Separate the arc chambers of a 500 V switch from the bare copper bars behind them, so that hot gas cannot start a flashover. Space is tight: the chambers end at y 195 and the first bars begin at y 200. The heads of these bars' screws stand 4 mm further forward, to y 196, at x/z 198/104, 476/70, 345/118, 450/118, 476/175, 414/226 and 450/226.

Sizes in mm, x right, z up. Side walls stand at x 162 and 490.5; floor and roof at z 10.5 and 245.5. The chambers reach up to z 215. The neutral's bar at y 200, from x 370 on, reaches from z 210 to 242. The left wall is open from z 58 to 130, where the switch's slide passes, and above z 201, where gas leaves for vents in the back.

Blades 24 wide and 8 thick pass through, pushed in from behind. Four are straight, centred at x/z 196/38, 316/38, 436/38 and 262/194. Four are already bending and sit up to 1.8 off, up or down: 196/150, 316/150, 436/150 and 382/194. Four posts, 12.8 mm in diameter here, pass at 270/31, 395/31, 175/190 and 326/190. Eight 4.2 screws hold the chambers from behind, at x 173, 293, 413 (z 33 and 145), 239/189 and 359/189.

Yearly need 3,000.

With 5 mm between chambers and bars, a sheet is enough. I use 0.75 mm flame-retardant polycarbonate film, which lies flat on the chambers and leaves 4.25 mm to the bars, but only about 0.25 mm to the heads of their screws, so it must not be thicker. The chambers' own screws hold it, through 4.5 mm holes.

The outline is 327 × 232 mm, from x 163 to 490 and z 12 to 244. It stops just short of the side walls, floor and roof. If it ended just above the chambers, at z 218, 27.5 mm would stay open under the roof, where the neutral's bar stands bare. The 29 mm above the chambers stand free, so a switching test must show that the gas doesn't bend them back.

The sheet alone does not keep the gas off all the bars: gas can pass its left edge through the slide's gap in the wall and above the wall's end at z 201, and can come back round the wall's rear edge at y 207.5. I ask the rear shell's designer for two ribs that reach forward to y 196: one at x 160, from z 60 to 128, and one at x 161.5, from z 203 to 243. The shell's stiffener at x 160, which meets the wall's rear edge only from z 30 to 190, must also be lengthened to run from z 12 to 203. Gas still leaves over the left wall, through the four vents at x 130 to 157. Only the four at x 166 to 193 are then left for the bars' warm air, so the bars' temperature rise must be tested with the ribs in place.

Every opening is a path for gas, so each is kept small. Straight blades get 1 mm all round. The four that are already bending get 2.5 mm above and below, because they sit up to 1.8 mm off centre. The posts pass through 13.5 mm holes.

A steel-rule die cuts outline and openings in one stroke and costs little at this volume. The outer corners are rounded to 4 mm.

CAD program (OpenSCAD, mm):

```openscad
// Barrier.

$fn = 96;

SMALL_CLEAR = 4.5;
DECK = [130, 133];  // the wall between fuses and switch
POLE_WALLS_X = [270, 395];
SHELL_SCREWS = [[40, 31], [40, 185], for (x = POLE_WALLS_X) [x, 31], [175, 190], [326, 190], [522, 95], [522, 195]];
SLIDE_Y = [157, 171];
BAR_W = 32;
BAR_T = 8;
FUSES_X = [200, 320, 440];
FUSE_Z = 122;
CLIPS_APART = 80;
NEUTRAL_X = [266, 386];
NEUTRAL_ROW = 194;
BLADE_X = [-16, 8];
JAW_RISE = 28;
CHUTE_SCREW = [-27, 5];
BARRIER = [163, 490, 12, 244];  // up to the roof, to cover the neutral's bar
BARRIER_T = 0.75;
LINE_ROW = FUSE_Z - (CLIPS_APART + BAR_W) / 2 - JAW_RISE;
LOAD_ROW = FUSE_Z + (CLIPS_APART + BAR_W) / 2 - JAW_RISE;
BREAKS = [for (x = FUSES_X) for (z = [LINE_ROW, LOAD_ROW]) [x, z], for (x = NEUTRAL_X) [x, NEUTRAL_ROW]];
SLIDE_MID = (SLIDE_Y[0] + SLIDE_Y[1]) / 2;
BARRIER_Y = 2 * SLIDE_MID - DECK[1];

module rect(u0, u1, v0, v1, r) {
    translate([u0 + r, v0 + r])
        offset(r = r)
            square([u1 - u0 - 2 * r, v1 - v0 - 2 * r]);
}

module discs(places, diameter) {
    for (p = places)
        translate(p)
            circle(d = diameter);
}

module blade_slots(places, beside, above) {
    for (p = places)
        translate([p[0] + (BLADE_X[0] + BLADE_X[1]) / 2, p[1]])
            square([BLADE_X[1] - BLADE_X[0] + 2 * beside, BAR_T + 2 * above], center = true);
}

// from the front (1) or from behind (-1)
function chute_screws(side) = [for (b = BREAKS) [b[0] + CHUTE_SCREW[0], b[1] + side * CHUTE_SCREW[1]]];

translate([0, BARRIER_Y + BARRIER_T, 0])
    rotate([90, 0, 0])
        linear_extrude(height = BARRIER_T)
            difference() {
                rect(BARRIER[0], BARRIER[1], BARRIER[2], BARRIER[3], r = 4);
                blade_slots([for (i = [0 : 2 : len(BREAKS) - 1]) BREAKS[i]], 1, 1);
                blade_slots([for (i = [1 : 2 : len(BREAKS) - 1]) BREAKS[i]], 1, 2.5);
                discs(chute_screws(-1), SMALL_CLEAR);
                discs([for (s = SHELL_SCREWS) if (BARRIER[0] < s[0] && s[0] < BARRIER[1]) s], 13.5);
            }
```
